This is the front wall of a guard over a press clamp. It closes an opening 1,986 mm wide between the side walls' edges, and lies on two level 60 mm rails, the lower one's underside 702 mm and the upper one's top 1,941 mm above the floor. M6 threads wait in those two faces, at the middle and 800 mm to either side, 30 mm behind the rails' front. Above and below the rails only the middle 1,940 mm is free. Two boxes for lubricators, 400 mm square outside with 2 mm walls, open through the wall 1,200 mm up, 515 mm left and 565 mm right of the middle. People touch it daily. 40 a year.

The threads face down and up, so the wall needs flanges that reach over the rails. Bent 45 mm deep at top and bottom, they hide the screws from the front and stiffen the long edges. The wall is 1,246 mm high: the rails' 1,239 mm, twice the 2 mm sheet, and 1.5 mm free at each rail. Without that room it doesn't go over the rails: with 0.08 mm of paint on each of the four faces that meet, it is 0.3 mm too tight, before any error in bending or welding. Slotted shims at the six screws, pushed in from behind, fill what is left, since drawing the flanges in by 1.5 mm would tilt them by about 3° and bow the face. The side walls reach over rails at the same heights, so their designer is asked for the same 1,246 mm, which also keeps the edges level at the corners.

The face is 1,984 mm wide, 1 mm clear on each side. The flanges are only 1,938 mm long, since the corners over the rails are taken.

Two openings of 396 mm match the inside of the boxes, whose rims are then welded on from behind. Corners of 3 mm radius suit the laser.

DC01 bends cleanly around a 2 mm radius and powder-coats well. The blank is laser-cut, its outer edges and those of the two openings are broken 0.3 mm by hand on both sides because people touch them, and then it is bent.

The model, in build123d:

```python
"""Hood end, seen from the front: X runs to the right, Y up and Z outward. The origin is the middle of its front face, 1321.5 above the floor."""

import itertools
from collections import Counter
from build123d import *

X, Y, Z = Vector(1, 0, 0), Vector(0, 1, 0), Vector(0, 0, 1)
ADD, CUT = Mode.ADD, Mode.SUBTRACT
STAND = (Align.CENTER, Align.CENTER, Align.MIN)


def pm(half, middle=0):
    return middle - half, middle + half


def row(first, pitch, count):
    return [first + pitch * i for i in range(count)]


def spread(pitch, count, middle=0):
    return row(middle - pitch * (count - 1) / 2, pitch, count)


def grid(*axes):
    """Every point with these x, y and z; each is a number or a list of numbers."""
    return [Vector(*p) for p in itertools.product(*(a if isinstance(a, (list, tuple)) else [a] for a in axes))]


CLEAR = {4: 4.5, 5: 5.5, 6: 6.6, 8: 9, 10: 11, 12: 13.5, 16: 17.5}
EDGE_BREAK, COVERED_HOLE = 0.3, 24  # the chamfer on the cut edges of the outer sheets, and the largest hole that goes without
sheet_t = 2
hood_x = (2650, 4680)
hood_z = 700
hood_seam = 1943
hood_t, hood_lip, hood_return = sheet_t, 45, 22
hood_tube = 60
hood_mid, hood_w = sum(hood_x) / 2, hood_x[1] - hood_x[0]
hood_wall_z = (hood_z + hood_seam) / 2
hood_end_screws = spread(800, 3)
recess_xs, recess_z, recess = (3150, 4230), 1200, (400, 400, 150)


def facing(spots, way):
    return [Location(Plane(Vector(s), z_dir=way)) for s in spots]


def block(xs, ys, zs, mode=ADD):
    with Locations((min(xs), min(ys), min(zs))):
        Box(*(max(v) - min(v) for v in (xs, ys, zs)), align=Align.MIN, mode=mode)


def boss(d, long, spots, along=Z, mode=ADD):
    with Locations(*facing(spots, along)):
        Cylinder(d / 2, long, align=STAND, mode=mode)


def drill(d, deep, spots, along=-Z):
    boss(d, deep, spots, along, CUT)


def slab(w, h, r, zs, spots=((0, 0),), plane=Plane.XY, mode=ADD):
    """Rectangles with round corners, between two heights over the plane."""
    with BuildSketch(plane.offset(min(zs))) as outline:
        with Locations(*[tuple(s)[:2] for s in spots]):
            if r < min(w, h) / 2:
                RectangleRounded(w, h, r)
            else:
                SlotOverall(max(w, h), min(w, h), rotation=0 if w >= h else 90)
    extrude(outline.sketch, max(zs) - min(zs), dir=plane.z_dir, mode=mode)


def deburred(sheet, size, t=sheet_t):
    """The sheet with its cut edges chamfered on both sides, but for short ends at its bends and the holes that a screw head or grommet covers. Size 0: as cut."""
    with BuildPart() as part:
        add(sheet)
        if size:
            cuts = [face for face in part.faces() if face.area < t * face.outer_wire().length / 2]
            rims = [edge for edge, count in Counter(edge for face in cuts for edge in face.edges()).items() if count == 1]
            chamfer([edge for edge in rims if (edge.radius > COVERED_HOLE / 2 if edge.is_closed else edge.length > 10 * t)], size)
    return part.part


def fold(a, b, out, up, straight, t, angle=90):
    """A flange on the edge a to b of the sheet's inner face, bent toward up with a radius of one thickness."""
    a, b = Vector(a), Vector(b)
    run = Vector(straight, 0).rotate(Axis.Z, angle)
    with BuildSketch(Plane(a, x_dir=out, z_dir=out.cross(up))) as section:
        with BuildLine():
            inner, outer = CenterArc((0, t), t, -90, angle), CenterArc((0, t), 2 * t, -90, angle)
            Polyline(inner @ 1, inner @ 1 + run, outer @ 1 + run, outer @ 1)
            Line(inner @ 0, outer @ 0)
        make_face()
    extrude(section.sketch, (b - a).length, dir=(b - a).normalized())


def tray(w, h, t, lips, short=1):
    """A sheet of w x h overall with its face on z = 0. lips: depth of the flange on the right, top, left and bottom, 0 for none."""
    x0, x1, y0, y1 = -w / 2 + 2 * t * bool(lips[2]), w / 2 - 2 * t * bool(lips[0]), -h / 2 + 2 * t * bool(lips[3]), h / 2 - 2 * t * bool(lips[1])
    block((x0, x1), (y0, y1), (-t, 0))
    corners = [Vector(x1, y0, -t), Vector(x1, y1, -t), Vector(x0, y1, -t), Vector(x0, y0, -t)]
    for k, out in enumerate((X, Y, -X, -Y)):
        if lips[k]:
            a, b = corners[k], corners[(k + 1) % 4]
            way = (b - a).normalized()
            fold(a + way * short * bool(lips[k - 1]), b - way * short * bool(lips[(k + 1) % 4]), out, -Z, lips[k] - 2 * t, t)


hood_screw_deep = hood_t + hood_tube / 2
hood_room = 1.5  # free at each rail, for paint and errors in bending and welding; shims fill it at the screws
hood_wall_h = hood_seam - hood_z + 2 * hood_room
edge = EDGE_BREAK

with BuildPart() as sheet:
    tray(hood_w - 2 * hood_lip - 2, hood_wall_h, hood_t, [0, hood_lip, 0, hood_lip])
    block(pm(hood_w / 2 - hood_return - 1), pm(hood_wall_h / 2 - 4 * hood_t), (-hood_t, 0))
    for side in (-1, 1):
        drill(CLEAR[6], hood_t, grid(hood_end_screws, side * hood_wall_h / 2, -hood_screw_deep), Y * -side)
    slab(recess[0] - 2 * sheet_t, recess[1] - 2 * sheet_t, 3, (-hood_t, 0), grid([x - hood_mid for x in recess_xs], recess_z - hood_wall_z, 0), mode=CUT)

result = deburred(sheet.part, edge)
```
